This part carries a delta robot's three arm drives and hangs from the cell's roof. Positions are from its centre. For each arm, x points outward and y toward its motor; the pattern repeats every 120°.

- Drive foot, below: M10 screws at x 152 and 248, y 74 and 140; Ø8 dowels at the same x, y 107.
- Roof pads, above: 150 x 76, centred at radius 458, 36° clockwise of each arm. Each has two M16 at ±55 radially and a Ø10 dowel hole between; two of the three get a dowel.
- Arm: 70 thick, in the plane y = 0. It pivots at x 200, 90 below the underside, and rises to 50° above level.
- Centre: 110 clear for a swinging shaft, whose drive stands on M8 screws at radius 75.
- Motor cables: Ø76 passage at x 55, y 275.
- Stop buffer, below: M8, 14 deep, at x 138, y 33.
- Upper stop's bracket, above: two M8 at x 190, y ±20.
- Motor cover, below: M5 screws from above at x 155, y 190 and 320, and at x 220, y 255.
- Hoisting: an M12 eye bolt at radius 350 toward each roof pad.
- Once each, on top, toward the first, second and third arm's pad, counted anticlockwise from above: vacuum ejector at radius 150, on two M5 74 apart across; brake board at radius 160, 15 clockwise of the line, on four M3 100 across by 60 along, its box on two M5 144 apart across; earth screw M5 at radius 215.
- Load: 270 N m from each drive, reversing.
- 40 a year.

Everything here lies in one plane, so a flat plate does the job. At 40 a year, routing 6061 plate on a vacuum table avoids a casting pattern.

Three lobes run out to the roof pads. The worst section is at a lobe's inner M16 hole, about 190 wide net. If one lobe took a drive's whole 270 N m, a thickness of 25.4 gives 270,000 / (190 x 25.4² / 6) = 13 MPa. The thickness also leaves metal above the blind buffer threads.

Between the lobes the edge is notched back to x 220, 100 wide. The raised arm then passes with about 7 to spare in front and 15 each side. The shaft and cable windows are plain round cut-outs.

Reamed dowel holes locate the drives and the roof pads, and the screws only clamp. All holes are worked from the top except the three buffer threads.

CAD program (build123d, mm):

```python
"""Base plate."""

import math
from collections import namedtuple
from build123d import *

Z = Vector(0, 0, 1)
SIDES = (-1, 1)
CORNERS = [(sx, sy) for sy in SIDES for sx in SIDES]
PITCH = {3: 0.5, 4: 0.7, 5: 0.8, 6: 1, 8: 1.25, 10: 1.5, 12: 1.75, 16: 2, 20: 2.5}
TAP_DRILL = {3: 2.5, 4: 3.3, 5: 4.2, 6: 5, 8: 6.8, 10: 8.5, 12: 10.2, 16: 14, 20: 17.5}
CLEARANCE = {3: 3.4, 4: 4.5, 5: 5.5, 6: 6.6, 8: 9, 10: 11, 12: 13.5, 16: 17.5}
HANGER_BOLT = 55
HANGER_DOWEL_D = 10
SHOULDER_R = 200
BASE_T = 25.4
LOBE_ANGLE, LOBE_R, LOBE_HALF, HANGER_R = -36, 548, 42, 458
HOIST_R = 350  # threads M12 for the eye bolts by which the robot is hoisted
NOTCH_X, NOTCH_HALF = 220, 50
BASE_EDGE = [(250, -NOTCH_HALF), (NOTCH_X, -NOTCH_HALF), (NOTCH_X, NOTCH_HALF), (272, NOTCH_HALF), (272, 225), (205, 335)]
BASE_CORNER_R, CABLE_WINDOW, CABLE_WINDOW_D = 12, (55, 275), 76
HOUSING_BOLTS = [(x, z) for x in (-48, 48) for z in (74, 140)]
HOUSING_DOWELS = [(-48, 107), (48, 107)]
COVER_SCREWS = [(-45, 190), (-45, 320), (20, 255)]
BUFFER_LEVER = 62
BUFFER_Z = 33
HORN_BOLT = (190, 20)
PILLAR_R = 75
SHAFT_WINDOW_D = 110
BOARD_HOLE = (50, 30)
BOX_AT = (160, -15)
BOX_EAR = 72
EJECTOR, EJECTOR_R, BASE_EARTH_R = (90, 34, 42), 150, 215
Bore = namedtuple("Bore", "at along d depth blind tap tap_depth pitch ream sink", defaults=(False, 0, 0, 0, False, 0))


def drilled(at, along, d, depth, **more):
    return Bore(Vector(at), Vector(along), d, depth, **more)


def tapped(at, along, size, depth, blind=False):
    """A metric or pipe thread; a blind one is drilled three pitches deeper."""
    d, pitch, core = size if isinstance(size, tuple) else (size, PITCH[size], TAP_DRILL[size])
    return Bore(Vector(at), Vector(along), core, depth + 3 * pitch * blind, blind, d, depth, pitch)


def drill(holes):
    """Cuts a list of holes into the open part; threads are plain, at the major diameter."""
    tools = []
    for hole in holes:
        r, start = hole.d / 2, Plane(hole.at, z_dir=hole.along)
        rim = [(hole.tap / 2, 0), (hole.tap / 2, hole.tap_depth)] if hole.tap else [(r, 0)]
        if hole.sink:
            rim = [(hole.sink / 2, 0), (r, hole.sink / 2 - r)]
        if hole.tap and hole.blind:
            rim += [(r, hole.tap_depth)]
        if hole.blind or not hole.tap:
            rim += [(r, hole.depth)]
        tip = hole.depth + hole.blind * r / math.tan(math.radians(59))
        section = Face(Wire.make_polygon([(a, 0, b) for a, b in [(0, 0), *rim, (0, tip)]]))
        tools.append(start * Solid.revolve(section, 360, Axis.Z))
    if tools:
        add(tools, mode=Mode.SUBTRACT)


def four(x, y):
    return [(sx * x, sy * y) for sx, sy in CORNERS]


def each_arm(holes):
    return [h._replace(at=h.at.rotate(Axis.Z, a), along=h.along.rotate(Axis.Z, a)) for a in (0, 120, 240) for h in holes]


def on_lobe(lobe, r, v=0, z=0):
    return Vector(r, v, z).rotate(Axis.Z, LOBE_ANGLE + 120 * lobe)


BASE_SHOULDER_HOLES = [
    drilled((*CABLE_WINDOW, BASE_T), -Z, CABLE_WINDOW_D, BASE_T),
    *[drilled((SHOULDER_R + x, y, BASE_T), -Z, CLEARANCE[10], BASE_T) for x, y in HOUSING_BOLTS],
    *[drilled((SHOULDER_R + x, y, BASE_T), -Z, CLEARANCE[5], BASE_T) for x, y in COVER_SCREWS],
    *[drilled(on_lobe(0, HANGER_R + s * HANGER_BOLT, 0, BASE_T), -Z, CLEARANCE[16], BASE_T) for s in SIDES]]
BASE_DOWEL_HOLES = [drilled((SHOULDER_R + x, y, BASE_T), -Z, 8, BASE_T, ream=True) for x, y in HOUSING_DOWELS]
BASE_HANGER_DOWEL = drilled(on_lobe(0, HANGER_R, 0, BASE_T), -Z, HANGER_DOWEL_D, BASE_T, ream=True)
HOIST_THREAD, PILLAR_THREAD = tapped(on_lobe(0, HOIST_R, 0, BASE_T), -Z, 12, BASE_T), tapped((PILLAR_R, 0, BASE_T), -Z, 8, BASE_T)
BUFFER_THREAD = tapped((SHOULDER_R - BUFFER_LEVER, BUFFER_Z, 0), Z, 8, 14, True)
HORN_THREADS = [tapped((HORN_BOLT[0], s * HORN_BOLT[1], BASE_T), -Z, 8, BASE_T) for s in SIDES]
BOARD_HOLES = [tapped(on_lobe(1, BOX_AT[0] + r, BOX_AT[1] + v, BASE_T), -Z, 3, 9, True) for v, r in four(*BOARD_HOLE)]
BOX_HOLES = [tapped(on_lobe(1, BOX_AT[0], BOX_AT[1] + s * BOX_EAR, BASE_T), -Z, 5, 11, True) for s in SIDES]
EJECTOR_HOLES = [tapped(on_lobe(0, EJECTOR_R, s * (EJECTOR[0] / 2 - 8), BASE_T), -Z, 5, 11, True) for s in SIDES]
BASE_EARTH = tapped(on_lobe(2, BASE_EARTH_R, 0, BASE_T), -Z, 5, 11, True)
BASE_ROUTED_HOLES = [*each_arm(BASE_SHOULDER_HOLES), drilled((0, 0, BASE_T), -Z, SHAFT_WINDOW_D, BASE_T)]
BASE_JIG_HOLES = each_arm([*BASE_DOWEL_HOLES, BASE_HANGER_DOWEL, HOIST_THREAD, PILLAR_THREAD, BUFFER_THREAD, *HORN_THREADS]) + BOARD_HOLES + BOX_HOLES + EJECTOR_HOLES + [BASE_EARTH]

sector = [on_lobe(0, LOBE_R, -LOBE_HALF), on_lobe(0, LOBE_R, LOBE_HALF), *map(Vector, BASE_EDGE)]
with BuildPart() as plate:
    with BuildSketch() as plan:
        Polygon(*[p.rotate(Axis.Z, a) for a in (0, 120, 240) for p in sector], align=None)
        fillet(plan.vertices(), BASE_CORNER_R)
    extrude(amount=BASE_T)
    drill(BASE_ROUTED_HOLES + BASE_JIG_HOLES)

result = plate.part
```
